A twin diaphragm pump of 0.36 kg rides on a moving lever behind the wearer's waist. Design what holds it there.

The lever's side is a flat bar 16 mm high. Two M4 bolts pass through its mid-height, 14 mm apart; take the point between them as datum. A platform lies directly under the bar, 8 mm below the bolts, and sticks out past it.

The pump's axis is square to the bar's side, 36 mm above the datum. Its motor can is 36 mm in diameter and must pass through; the head behind it is a cross of 62 × 62 mm. Two M3 threads in the head lie 24 mm to either side of the axis, level with it. The lever swings slowly, but the wearer walks. Four a year.

The pump weighs only 3.5 N, so stiffness against shaking matters more than strength, and a flat plate is enough. I cut it by laser from 2 mm 5052-H32, with no bends.

Its foot is 36 mm wide and ends 8 mm below the bolts, level with the bar's lower edge, where the platform begins. From there it widens to 62 mm, the width of the pump's head, so that the screws at 24 mm have 5.3 mm of metal outside them. Between their holes and the motor's, 3.8 mm remains.

The motor passes through a 37 mm hole, 0.5 mm clear all round. The screws alone locate the pump, and the can can't rub. The pump's weight hangs close to the plate on both sides, head on one and motor on the other, which keeps the bending small. Corners have a 4 mm radius, and tumbling removes the burrs near hoses and leads.

The part in OpenSCAD (millimetres):

```openscad
// Pump plate.

$fn = 96;

CLEAR_3 = 3.4;
CLEAR_4 = 4.5;
BLOCK_BOLTS = [-7, 7];
WAIST_PUMP_Z = 36;
WAIST_PUMP_SCREWS = [-24, 24];
WAIST_CAN_D = 36;
PUMP_PLATE_T = 2;

module outline_of(points, r) {
    offset(r = r) offset(delta = -r) polygon(points);
}

module holes(d, spots) {
    for (p = spots) translate(p) circle(d = d);
}

// Lays an outline in the XZ plane and extrudes it evenly to both sides.
module plate(t) {
    rotate([90, 0, 0]) linear_extrude(t, center = true) children();
}

plate(PUMP_PLATE_T) difference() {
    outline_of([[-18, -8], [18, -8], [31, 20], [31, 66], [-31, 66], [-31, 20]], 4);
    holes(WAIST_CAN_D + 1, [[0, WAIST_PUMP_Z]]);
    holes(CLEAR_3, [for (x = WAIST_PUMP_SCREWS) [x, WAIST_PUMP_Z]]);
    holes(CLEAR_4, [for (x = BLOCK_BOLTS) [x, 0]]);
}
```
